- Fixed frame of a precision weighing cell; 3,000 a year, dry.
- Datum: chassis top under the pan's middle; y rearward, z up.
- Chassis: M4 screws from below at (±41, -24) and (0, -88).
- Lower guide's flexures: downward seats at z 6. Adjusting bridge: upward seats at z 46.5. Both M3 at (±31.5, -87.5); their spacing sets the weighing error.
- Bridge's ends: M3 threads at (±62, -87.5) under ⌀7 springs, 90 N each, at z 20.
- Lever's pivot flexures: rear seats at y 3, M3 at x ±31.5, z 38; 30 N down each.
- Magnet pot ⌀50 on z 16 at (0, -57); M3 from below at x ±22; sensor leads at centre.
- Stop plate: front seat y -92, M3 at x ±31.5, z 20 and 29.
- Keep clear: lower guide to z 10.8; upper guide above z 46.2, behind y -80; lever tail above z 22, x ±20; lever yoke y -15 to 3, x ±35 to z 31, x ±27.5 above.

Every seat must hold its place against the others, so I want one stiff piece. At 3,000 a year that is a die casting in A380, with 0.5 mm left on the seats for milling. The upper and lower guide seats are cut in one set-up, because their spacing matters most.

Three walls stand on a 4 mm floor at z 12 to 16, which clears the lower guide and carries the magnet pot. The side walls are 6.8 mm thick at the parting, enough for M3 threads. The front wall stops at z 20 between two towers, so the lever's tail passes over it. At the rear the side walls become cheeks that start at z 33.5, with the lever's arms moving below.

Wings at the front carry the springs and their screws. Three legs meet the chassis, so a chassis that bends cannot rock the frame.

The model, in CadQuery:

```python
"""Cell frame."""

from math import radians, tan

import cadquery as cq

DRAFT = 1
FLEX_FREE = 3
FLEX_PITCH = 12
GUIDE_Z = (6, 51)
GUIDE_FRONT = (31.5, -81.5)
LOAD_Y = 5
SHORT_ARM = 2
LONG_ARM = 60
PIVOT_Z = 32
PIVOT_Y = LOAD_Y - SHORT_ARM
COIL_Y = PIVOT_Y - LONG_ARM
SIDE_X, FRAME_Y, FRAME_WALL, FRAME_PARTING, FRAME_FLOOR = GUIDE_FRONT[0], -92, 6.8, 14, (12, 16)
TRIM_T = 4.5
TRIM_SCREW_X = 62
TRIM_Y = GUIDE_FRONT[1] - FLEX_PITCH / 2
TOWER_Z, WALL_Z, WING_W = GUIDE_Z[1] - TRIM_T, 20, 7
TRIM_SCREWS = [(s * TRIM_SCREW_X, TRIM_Y) for s in (-1, 1)]
FRAME_LEGS = [(-41, -24), (41, -24), (0, -88)]
BEAM_Z = (37, 42)
YOKE_Y = -11
POT_SCREW_X = 22
PROBE_D = 3
CELL_BOARD_SCREWS = [(s * SIDE_X, z) for z in (20, 29) for s in (-1, 1)]
STOCK, SHUT_OFF = 0.5, 4  # left on the castings' seats; lean of the steps in their parting


def outline(corners):
    """A sketch from corners (x, y) or (x, y, radius)."""
    sketch = cq.Sketch().polygon([c[:2] for c in corners + corners[:1]])
    for c in corners:
        if len(c) > 2:
            corner = cq.selectors.NearestToPointSelector((c[0], c[1], 0))
            sketch = sketch.reset().vertices(corner).fillet(c[2])
    return sketch.reset()


def both_sides(half):
    """The corners of a right half, followed by their mirror images."""
    return half + [(-c[0], *c[1:]) for c in reversed(half) if c[0]]


def pegs(points, d, z0, z1, draft=DRAFT):
    """Drafted round bosses or core pins: d across at z0, narrowing toward z1."""
    height = abs(z1 - z0)
    way = cq.Vector(0, 0, 1 if z1 > z0 else -1)
    cone = cq.Solid.makeCone(d / 2, d / 2 - height * tan(radians(draft)), height, cq.Vector(0, 0, z0), way)
    return cq.Workplane("XY").pushPoints(points).eachpoint(lambda loc: cone.moved(loc))


def block(sketch, z0, z1, draft=DRAFT):
    """A drafted prism: the sketch lies at z0 and narrows toward z1."""
    return cq.Workplane("XY", origin=(0, 0, z0)).placeSketch(sketch).extrude(z1 - z0, taper=draft)


def rounded(width, depth, radius, at=(0, 0)):
    sketch = cq.Sketch().rect(width, depth).vertices().fillet(radius).reset()
    return sketch.moved(cq.Location(cq.Vector(at[0], at[1], 0)))


PITCH = {2.5: 0.45, 3: 0.5, 4: 0.7}
TOP, UNDER, REAR, FRONT = (0, 0, 1), (0, 0, -1), (0, 1, 0), (0, -1, 0)


def tapped(at, normal, d, depth, through):
    """Cutter for a hole (mouth, normal of the face, thread, depth, through); a blind one is drilled 4 pitches deeper."""
    r, core, end = d / 2, (d - PITCH[d]) / 2, depth + 4 * PITCH[d]
    tip = [(0, -depth)] if through else [(core, -depth), (core, -end), (0, -end - core * tan(radians(31)))]
    cutter = (
        cq.Workplane("XZ")
        .polyline([(0, 0), (r, 0), (r, -depth), *tip])
        .close()
        .revolve(360, (0, 0, 0), (0, 1, 0))
    )
    return cq.Workplane(obj=cutter.val().moved(cq.Plane(at, normal=normal).location))


def slab(x, y, z):
    """A box between the given limits."""
    return cq.Workplane("XY", origin=(x[0], y[0], z[0])).box(x[1] - x[0], y[1] - y[0], z[1] - z[0], centered=False)


def between(x, y, radius=1):
    return rounded(x[1] - x[0], y[1] - y[0], radius, (sum(x) / 2, sum(y) / 2))


HALF_PITCH = FLEX_PITCH / 2
TOWER_Y = (FRAME_Y - STOCK - 0.6, GUIDE_FRONT[1] - FLEX_FREE / 2)
CHEEK_Z = (PIVOT_Z + FLEX_FREE / 2, BEAM_Z[1] + 0.5)
FRAME_HOLES = [
    *[((s * SIDE_X, TRIM_Y, z), way, 3, 7, False) for z, way in ((GUIDE_Z[0], UNDER), (TOWER_Z, TOP)) for s in (-1, 1)],
    *[((x, y, 0), UNDER, 4, 7, False) for x, y in FRAME_LEGS],
    *[((x, y, WALL_Z), TOP, 3, WALL_Z - FRAME_FLOOR[0], True) for x, y in TRIM_SCREWS],
    *[((s * SIDE_X, PIVOT_Y, PIVOT_Z + HALF_PITCH), REAR, 3, 7, False) for s in (-1, 1)],
    *[((x, FRAME_Y, z), FRONT, 3, 8, False) for x, z in CELL_BOARD_SCREWS],
]


def frame_walls():
    """The three walls at full height, before towers and cheeks are shaped."""
    out, inner, rear = SIDE_X + FRAME_WALL / 2, SIDE_X - FRAME_WALL / 2, PIVOT_Y + STOCK + 0.4
    front = TOWER_Y[0]
    walls = outline([
        (-out, rear), (-out, front, 1.5), (out, front, 1.5), (out, rear),
        (inner, rear), (inner, front + 6, 1.5), (-inner, front + 6, 1.5), (-inner, rear),
    ])
    return block(walls, FRAME_PARTING, TOWER_Z + STOCK)


def yoke_room():
    """The room under the cheeks, which a step of the die's core forms."""
    return block(between((-50, 50), (YOKE_Y - 6.7, 20), 3), FRAME_FLOOR[0], CHEEK_Z[0], SHUT_OFF)


def frame_casting():
    out, end = SIDE_X + FRAME_WALL / 2, YOKE_Y - 6
    frame = (
        frame_walls()
        .cut(block(between((-50, 50), (TOWER_Y[1], 20)), TOWER_Z + 1, CHEEK_Z[1], 2))
        .cut(block(between((4 - SIDE_X, SIDE_X - 4), (-100, -80)), TOWER_Z + 1, WALL_Z, 2))
    )
    leg_x, leg_y = FRAME_LEGS[1]
    floor = outline(both_sides([
        (out, TOWER_Y[0], 1.5), (out, leg_y - 14, 3), (leg_x + 5.5, leg_y - 5, 4), (leg_x + 5.5, end, 4),
    ]))
    for z, draft in zip(FRAME_FLOOR, (2, DRAFT)):
        frame = frame.union(block(floor, FRAME_PARTING, z, draft))
    frame = frame.cut(yoke_room())
    for s in (-1, 1):
        seat = rounded(FRAME_WALL - 0.4, TOWER_Y[1] - TOWER_Y[0] - 0.3, 1.3, (s * SIDE_X, sum(TOWER_Y) / 2 + 0.15))
        frame = frame.union(block(seat, FRAME_FLOOR[0], GUIDE_Z[0] - STOCK, 2))
        wing = rounded(TRIM_SCREW_X + 4.5 - SIDE_X, WING_W, 2, (s * (TRIM_SCREW_X + 4.5 + SIDE_X) / 2, TRIM_Y))  # takes a trim screw
        for z in (FRAME_FLOOR[0], WALL_Z):
            frame = frame.union(block(wing, FRAME_PARTING, z, 2))
    return (
        frame
        .union(pegs(FRAME_LEGS, 8.6, FRAME_FLOOR[0], -STOCK, 2))
        .cut(pegs(FRAME_LEGS, 3.1, -STOCK, 8, 2))
        .cut(pegs([(s * POT_SCREW_X, COIL_Y) for s in (-1, 1)], 3.7, *FRAME_FLOOR, 2))
        .cut(pegs([(0, COIL_Y)], PROBE_D + 3, *FRAME_FLOOR, 2))
    )


wide = (-60, 60)
frame = (
    frame_casting()
    .cut(slab(wide, (-100, 10), (TOWER_Z, 60)))
    .cut(slab(wide, (-100, 10), (-5, 0)))
    .cut(slab(wide, (PIVOT_Y, 10), (0, 60)))
    .cut(slab(wide, (-100, FRAME_Y), (-5, 60)))
)
for s in (-1, 1):
    frame = frame.cut(slab((s * SIDE_X - 5, s * SIDE_X + 5), (-100, -80), (0, GUIDE_Z[0])))
for hole in FRAME_HOLES:
    frame = frame.cut(tapped(*hole))

result = frame
```
